Needed 4,000 times a year, this shaft drives the chain to a tiller's axle and also carries a free-running reverse gear, all in oil. Measured from the case's mid-plane, right positive, it runs in ball bearings 17 x 40 x 12 with inner faces at ±52 mm, with 2 mm thrust washers of 17.4 mm bore just inside them; a sprocket fills -12 to +12 and the driving gear +12 to +50, both with 24-tooth splined bores (module 1, 25 degrees, 22 mm inside the teeth), and the reverse gear turns at -50 to -12.4 on bushes of 22 mm bore. The chain pulls 8.4 kN at the mid-plane in low gear and about 13 kN in a jam, the torque is 216 and 336 Nm, end caps leave room to ±67 mm, and the shaft is pushed in from the right.

Everything slides on from one side, so the shaft steps down to the left: a 26 mm spline from +50 to -12, a groove of 21.4 mm diameter from -12 to -15.5, a 21.95 mm seat for the bushes, then the 17 mm journal. One spline 62 mm long serves both sprocket and gear, which saves a second cutting set-up. But its root, at 21.5 mm, lies below the seat for the bushes: without the groove, a 50 mm hob that cuts full depth to -12 would also score the seat 0.2 mm deep as far as -15.4, under the end of a bush. In the groove the hob runs out clear of the seat, and that bush keeps 12.2 of its 15 mm to run on. The chain bends the shaft there with only 200 MPa in low gear.

With the bearings' centres 116 mm apart, the chain alone bends the middle with 8.4 kN x 116 / 4 = 244 Nm. At the 21.5 mm spline root that is 250 MPa, and a jam brings about 390 MPa. The torque adds 111 and 172 MPa of shear, which makes about 315 and 490 MPa together. I choose 16MnCr5, whose core yields at about 590 MPa in this size, case-hardened for the splines and for the seat on which the bushes run.

Seat and journals are ground. The bushes get 0.05 mm of clearance. The journals, at 17.01 mm, are tight in the bearings. Shoulders at ±50 mm bear on the thrust washers, which leaves the stack of gears 0.4 mm of end play.

CAD program (CadQuery, mm):

```python
"""Sprocket shaft."""

import math
import cadquery as cq


def polar(r, angle):
    return r * math.cos(angle), r * math.sin(angle)


FINAL_FACE = 20
BACKLASH = 0.1
THIRD_SPLINE = 24
SPROCKET_L = 24
REVERSE_Y = -50
FINAL_Y = 30
SHOULDER_Y = 52
B6203 = (17, 40, 12)


def spline(count, z0, z1, module=1, angle=25):
    """Involute spline standing between z0 and z1."""
    r, involute = module * count / 2, lambda a: math.tan(a) - a
    base, tip, root = r * math.cos(math.radians(angle)), r + module, r - module * 1.25
    width = module * math.pi / 2 - BACKLASH
    foot = max(base, root)
    middle = (foot + tip) / 2

    def flank(radius, k, side):
        half = width / (2 * r) + involute(math.radians(angle)) - involute(math.acos(min(base / radius, 1)))
        return polar(radius, 2 * math.pi * k / count + side * half)

    outline = cq.Workplane("XY", origin=(0, 0, z0)).moveTo(*flank(foot, 0, -1))
    for k in range(count):
        outline = (
            outline.threePointArc(flank(middle, k, -1), flank(tip, k, -1))
            .lineTo(*flank(tip, k, 1))
            .threePointArc(flank(middle, k, 1), flank(foot, k, 1))
            .lineTo(*flank(root, k, 1))
            .lineTo(*flank(root, k + 1, -1))
            .lineTo(*flank(foot, k + 1, -1))
        )
    return outline.close().extrude(z1 - z0)


JOURNAL = B6203[0] + 0.01
JOURNAL_END = SHOULDER_Y + B6203[2]
IDLER_BUSH = (25, 22, 15)
RUN_OUT = (21.4, 3.5)  # groove that keeps the spline's hob off the bushes' seat: diameter, width

journals = (
    cq.Workplane("XY", origin=(0, 0, -JOURNAL_END))
    .circle(JOURNAL / 2)
    .extrude(2 * JOURNAL_END)
    .faces("<Z or >Z")
    .edges()
    .chamfer(0.8)
)
idler_seat = (
    cq.Workplane("XY", origin=(0, 0, REVERSE_Y))
    .circle((IDLER_BUSH[1] - 0.05) / 2)
    .extrude(-SPROCKET_L / 2 - RUN_OUT[1] - REVERSE_Y)
    .faces(">Z")
    .workplane()
    .circle(RUN_OUT[0] / 2)
    .extrude(RUN_OUT[1])
)
shaft = journals.union(idler_seat).union(spline(THIRD_SPLINE, -SPROCKET_L / 2, FINAL_Y + FINAL_FACE))

result = shaft
```
